- Carries the drive and main pivot of a car window lifter on the door's inner panel; 50,000 a year.
- Datum: main pivot axis, x towards the drive pinion, z = 0 on the panel's face, depths measured towards the glass.
- Panel: M6 bolts at (0, 53), (0, -53), (122, 66) and (121, -58).
- Main pivot: 15 mm stem, its shoulder 18.2 mm deep, with up to 1,750 N sideways.
- Toothed sector: turns on that pivot, 121 mm radius, upper face 18.3 mm deep, hub 50 mm across. It must not tilt far.
- Gear case: seat 15 mm deep, with a 30 mm spigot at (129, 0) that brings 1,064 N sideways. Its three 5 mm screws come from the glass side at (126, ±34.5) and (180, 15).
- Wet door, -30 to 80 °C.

The panel bolts lie 15 mm above the gear case's seat, so the plate is a drawn trough with ears. I use 1.5 mm S355, blanked, drawn, trimmed and pierced, then zinc plated. The main walls slope at 68° with 4 mm bends, so that the sheet draws without tearing.

Pivot and spigot bear on the sheet's edge: 1,750 / (15 x 1.5) = 78 MPa and 1,064 / (30 x 1.5) = 24 MPa. Both are low for this steel.

Round the pivot a boss sinks 1.7 mm and bears on the sector's hub with 0.1 mm of play. The rest of the floor stays 1.8 mm clear of the moving sector. Near the rim a small bead comes within 0.4 mm of it and limits its tilt.

The ears have 8.7 mm holes for clinched M6 nuts, so the fitter needs no spanner behind the panel. All holes are pierced after drawing, which keeps their places true. The floor also has a rimmed window and a 12 mm hole.

The model, in CadQuery:

```python
"""Base plate. Here z = 0 is the floor's face on the glass side, and z rises towards the panel, whose face is at z = 16.5."""

import math
import cadquery as cq

PIVOT_SEAT = 15
MODULE = 2
SECTOR_TEETH = 120
PINION_TEETH = 9
CENTRES = MODULE * (SECTOR_TEETH + PINION_TEETH) / 2
PLATE_T, PLATE_DEEP, PLATE_SLOPE, PLATE_R = 1.5, 15, 68, 4
DISH_R, LEDGE_R, LEDGE, BOSS_R, BOSS_DEEP, BEAD_AT = 42.5, 32.5, 4.5, 23, 1.7, (106, 21)
TROUGH = [(0, -34, 12), (40, -25, 60), (70, -25, 70), (120, -48, 60), (215, -56, 12), (215, 62, 12), (112, 53, 30), (72, 25, 45), (40, 25, 60), (0, 34, 12)]
NOSE = [(36, 31, 30), (16, 45, 14), (10, 66, 11), (-14, 65, 11), (-10.5, 44, 2), (-15, 41, 1.5), (-22, 28.5, 1.5), (-35.5, 15, 30)]  # alike on both sides
MOTOR_END = [(70, -31, 50), (95, -49, 30), (108, -70, 12), (133, -70, 11), (133, -44, 2), (157, -22, 10), (164, 0, 10), (190, 5, 9), (190, 25, 9), (148, 28, 10),
             (132, 42, 4), (132, 55, 5), (137, 77, 10), (115, 78, 6), (88, 44, 60), (70, 31, 40)]
EARS = [(0, 53), (0, -53), (122, 66), (121, -58)]  # M6 door fixings
WINDOW_AT, WINDOW, SIGHT_AT, SIGHT_D = 53, (27, 13, 3), 88, 12
NUT_HOLE = 8.7
SCREW_HOLE = 5.3
FEET = [(-3, -34.5), (-3, 34.5), (51, 15)]
SPIGOT_D = 30


def rounded(*corners):
    """An outline through the corners (x, y, radius), taken anticlockwise."""
    points = [cq.Vector(x, y, 0) for x, y, _ in corners]
    face = cq.Face.makeFromWires(cq.Wire.makePolygon(points, close=True))
    for point, (_, _, radius) in zip(points, corners):
        corner = min(face.Vertices(), key=lambda vertex: (vertex.Center() - point).Length)
        face = face.fillet2D(radius, [corner])
    return cq.Workplane(obj=face.outerWire()).toPending()


def mirrored(corners):
    return [(x, -y, radius) for x, y, radius in reversed(corners)]


def rounded_rect(plane, length, width, radius):
    return plane.rect(length - 2 * radius, width - 2 * radius).offset2D(radius)


def below(height):
    return cq.Workplane().box(600, 300, 40, centered=False).translate((-100, -150, height - 40))


def embossed(form, skin, outline, level, rise, slope, radius):
    """Raises or sinks a blended pad. All sizes hold in the middle of the sheet."""
    way, foot = math.copysign(1, rise), level + skin
    pad = outline.offset2D(way * skin * math.tan(math.radians(slope / 2))).extrude(abs(rise), taper=90 - slope)
    if rise > 0:
        result = form.union(pad.translate((0, 0, foot)))
    else:
        result = form.cut(pad.mirror("XY").translate((0, 0, foot)))
    box = pad.val().BoundingBox()
    for height, blend in ((foot + rise, radius + way * skin), (foot, radius - way * skin)):
        rim = cq.selectors.BoxSelector(
            (box.xmin - 0.1, box.ymin - 0.1, height - 0.1),
            (box.xmax + 0.1, box.ymax + 0.1, height + 0.1),
            boundingbox=True,
        )
        result = result.edges(rim).fillet(blend)
    return result


def base_plate_form(skin):
    floor = PLATE_T / 2
    top, ledge = floor + PLATE_DEEP, floor + LEDGE
    dish = embossed(below(top + skin), skin, cq.Workplane().circle(DISH_R), top, ledge - top, PLATE_SLOPE, PLATE_R)
    dish = embossed(dish, skin, cq.Workplane().circle(LEDGE_R), ledge, -LEDGE, 60, 2 * PLATE_T)
    trough = embossed(below(top + skin), skin, rounded(*TROUGH), top, -PLATE_DEEP, PLATE_SLOPE, PLATE_R)
    form = embossed(dish.intersect(trough), skin, cq.Workplane().circle(BOSS_R), floor, -BOSS_DEEP, 35, 2 * PLATE_T)  # the boss bears on the sector's hub
    window = rounded_rect(cq.Workplane().center(WINDOW_AT, 0), WINDOW[0] + 8, WINDOW[1] + 8, 7)
    form = embossed(form, skin, window, floor, 2, 45, 1.5 * PLATE_T)  # the window's rim
    bead = cq.Workplane().center(*BEAD_AT).slot2D(24, 10, 102)
    return embossed(form, skin, bead, floor, 0.3 - BOSS_DEEP, 30, 1.5 * PLATE_T)  # the bead guides the sector's rim


def base_plate_plan():
    """The plan of the plate with its holes, as a tall block."""
    block = (
        rounded(*NOSE, *mirrored(NOSE), *MOTOR_END)
        .pushPoints([(0, 0)]).circle(PIVOT_SEAT / 2)
        .pushPoints(EARS).circle(NUT_HOLE / 2)
        .pushPoints([(SIGHT_AT, 0)]).circle(SIGHT_D / 2)
        .pushPoints([(CENTRES, 0)]).circle(SPIGOT_D / 2 + 0.1)  # seat of the gear case
        .pushPoints([(CENTRES + x, y) for x, y in FEET]).circle(SCREW_HOLE / 2)
        .extrude(30, both=True)
    )
    window = rounded_rect(cq.Workplane().center(WINDOW_AT, 0), *WINDOW).extrude(30, both=True)
    return block.cut(window)


upper, lower = base_plate_form(PLATE_T / 2), base_plate_form(-PLATE_T / 2)

result = base_plate_plan().intersect(upper).cut(lower)
```
